This part holds a small laser scanner out from the left rear post of a self-driving wheelchair. Five a year.

Datum: the upper of two M6 bolts, on the post's outer face.

- Post: 25 mm wide. The second bolt is 40 mm below the first. Both pass through post and shelf, and can take up to 6 mm of extra thickness.
- Scanner: 76 mm in diameter, 0.2 kg. It stands upright with its foot 26 mm above the datum. Four M3 threads in its foot, on a 40 mm square, take at most 4 mm of screw.
- Its view forward must pass outside the armrest's upright, whose face is 45 mm out from the post and 270 mm ahead.
- Nothing may stand out more than 150 mm from the post.
- The outer edge gets knocked: allow 200 N downward.

An angle bent from one piece of sheet gives a face for the post and a level one for the scanner. It is laser-cut from 5052 aluminium, which bends without cracking.

The scanner's middle is 98 mm out, so its forward view runs outside the upright. The shelf ends at 135 mm, with 10 mm corner radii.

Thickness is 5 mm. M3 x 8 screws then enter the scanner by 3 mm, within its 4 mm limit, and the M6 bolts keep their length. A 200 N knock at the edge makes about 25 N m at the bend. Spread over the shelf's 146 mm width that is 41 MPa; it will be higher near the post, which is only 25 mm wide, and is to be tested.

The upright leg is 81 mm tall and ends 15 mm below the lower bolt. The inside bend radius is 6.5 mm. The four 3.4 mm holes are drilled, because they are narrower than the sheet is thick.

The part in CadQuery (millimetres):

```python
"""Scanner shelf. Its origin is the outer edge of its bend, on the rear post's outer face."""

import cadquery as cq

SIDES = (1, -1)
CLEAR = {3: 3.4, 4: 4.5, 5: 5.5, 6: 6.6, 8: 9}  # clearance holes to ISO 273
BACK_BOLTS = (425, 465)
SHELF_T, SHELF_TOP, SHELF_OUT, SHELF_SPAN, LIDAR_AT = 5, 491, 135, (-120, 26), (98, -20)
LIDAR_SCREWS = [(a * 20, b * 20) for a in SIDES for b in SIDES]

r = SHELF_T + 1.5  # inside radius of the bend
bend = r + SHELF_T
foot = BACK_BOLTS[0] - 15 - SHELF_TOP

part = (
    cq.Workplane("XZ", origin=(0, SHELF_SPAN[1], 0))
    .moveTo(SHELF_OUT, 0)
    .lineTo(bend, 0)
    .tangentArcPoint((0, -bend), relative=False)
    .lineTo(0, foot)
    .lineTo(SHELF_T, foot)
    .lineTo(SHELF_T, -bend)
    .tangentArcPoint((bend, -SHELF_T), relative=False)
    .lineTo(SHELF_OUT, -SHELF_T)
    .close()
    .extrude(SHELF_SPAN[1] - SHELF_SPAN[0])
    .faces(">X")
    .edges("|Z")
    .fillet(10)
)

back_holes = (
    cq.Workplane("YZ")
    .pushPoints([(0, z - SHELF_TOP) for z in BACK_BOLTS])
    .circle(CLEAR[6] / 2)
    .extrude(SHELF_T)
)
lidar_holes = (
    cq.Workplane("XY", origin=(*LIDAR_AT, 0))
    .pushPoints(LIDAR_SCREWS)
    .circle(CLEAR[3] / 2)
    .extrude(-SHELF_T)
)

result = part.cut(back_holes).cut(lidar_holes)
```
